A sensor has to watch the lowest paper cone in a magazine from the side, and this bar holds it. The bar hangs on one face of a 120 mm square column. From the middle of that face, x runs sideways, y into the column and z up from the screws. The column has M4 threads at x -30 and x 0. The sensor stands upright with its axis at x 116.4, y -17.8; it is 100 mm long, has an M12 × 1 thread and weighs 45 g. Its height must be adjustable. Cones pass overhead, with their tips at z 36 or higher. The load is light, but the aim must not shift. Make 40 a year.

The sensor sits beyond the column's corner, so the bar must reach past it and step outward. I mill it from 12 mm thick 6061 as one flat profile, 176 mm long, which needs no joint that could slip.

Along the column it is 20 mm deep and bears on the face from x -48 to the corner at x 60. Near its end it shifts outward to y -30 and leaves at least 5 mm of metal round the M12 × 1 thread. That thread runs through the full 12 mm, so the sensor can be screwed up or down. An M12 × 1 nut, tightened against the bar's top, then keeps it from turning out of aim. Two 4.5 mm cross holes take the column screws. The top is at z 6, at least 30 mm below the cone tips.

CAD program (CadQuery, mm):

```python
"""Sensor bar."""

import math

import cadquery as cq

CLEAR = {3: 3.4, 4: 4.5, 5: 5.5, 6: 6.6, 8: 9}
TUBE_R = 120
COLUMN_W = 120
BAR_SCREW_X = (-30, 0)
# beside a stack, looking in at its lowest cone
STACK_SENSOR_X = (TUBE_R + 20) * math.cos(math.radians(33.75))
STACK_SENSOR_Y = COLUMN_W / 2 - (TUBE_R + 20) * math.sin(math.radians(33.75))

part = (
    cq.Workplane("XY", origin=(0, 0, -6))
    .polyline([(-48, -20), (80, -20), (96, -30), (128, -30), (128, -6), (100, 0), (-48, 0)])
    .close()
    .extrude(12)
)
part = part.edges("|Z exc (<X or >X)").fillet(7)
part = part.edges("|Z and (<X or >X)").fillet(2)

bar_screws = (
    cq.Workplane("XZ")
    .pushPoints([(x, 0) for x in BAR_SCREW_X])
    .circle(CLEAR[4] / 2)
    .extrude(20)
)
sensor = (
    cq.Workplane("XY", origin=(0, 0, -6))
    .center(STACK_SENSOR_X, STACK_SENSOR_Y)
    .circle(12 / 2)
    .extrude(12)
)

result = part.cut(bar_screws).cut(sensor)
```
